- In a screw feeder, M4 cap screws hang by their heads (7 mm across, 4 high) in a chute. This part keeps them from climbing over each other, and turns back any that arrive lying down.
- Datum: height 0 at the chute's top, length 0 at the axis of the swinging blade that delivers the screws. The chute runs toward minus; the waiting place for one screw is at −216.
- The blade's axis is at height −1.5. Its top edge passes 3.5 mm from the axis, and it delivers at 35°, sloping down to the chute.
- Two M3-threaded spacers at −124 and −44, height 12, end 2 mm beside the chute's middle.
- At the blade a fork leaves a slot 11.5 mm wide, up to height 22. At −154 a lid leaves an opening up to height 26.
- 120 a year.

Nothing loads this part but stray screws, so it is a flat strip of 2 mm steel on edge, laser-cut and powder coated. Standing between the spacers' ends and the chute's middle, it covers the row without hiding it.

Its lower edge runs 5 mm above the chute, 1 mm over the heads: a screw can slide but not climb. It reaches from −212, just short of the waiting place, to −1.5.

The tail is the gate. There the edge rises to 7.3 mm over the chute, with its corner rounded to 1 mm. With the blade at 35° this leaves about 4.6 mm over the blade's edge. A hanging screw's 4 mm head passes; a screw on its side, 7 mm high at the head, stops and slides back as the blade sinks.

The top, at height 19, clears fork and lid. Two 3.4 mm holes take the screws.

The model, in FreeCAD:

```python
"""Head guard. Stands just over the screws' heads. Its tail is the gate at the blade's nose: a screw that lies wrongly stops on the blade, and slides back as that sinks.
y runs along the chute and z up, with x = 0 in the chute's middle. The brief's zeros lie at y = 154 (the blade's axis) and z = 261 (the chute's top)."""

import FreeCAD as App
import Part
from FreeCAD import Vector

CLEAR = {2: 2.4, 2.5: 2.9, 3: 3.4, 4: 4.5, 5: 5.5, 6: 6.6, 10: 11}
GATE_Z = 282
PIVOT = (154, 259.5)
CHUTE_Z = 261
RAIL = 2


def grid(xs, zs):
    return [(x, z) for x in xs for z in zs]


GUARD_SPOTS = grid((30, 110), [273])

y, z = PIVOT
points = [(-58, CHUTE_Z + 5), (y - 6, CHUTE_Z + 5), (y - 1.5, z + 8.8), (y - 1.5, GATE_Z - 2), (-48, GATE_Z - 2)]
outline = Part.makePolygon([Vector(0, *p) for p in points + points[:1]])
part = Part.Face(outline).extrude(Vector(RAIL, 0, 0))
corners = [e for e in part.Edges if abs(e.CenterOfMass.x - RAIL / 2) < 1e-6]
part = part.makeFillet(1, corners)

for spot_y, spot_z in GUARD_SPOTS:
    part = part.cut(Part.makeCylinder(CLEAR[3] / 2, RAIL + 2, Vector(-1, spot_y, spot_z), Vector(1, 0, 0)))

result = part
Part.show(result)
```
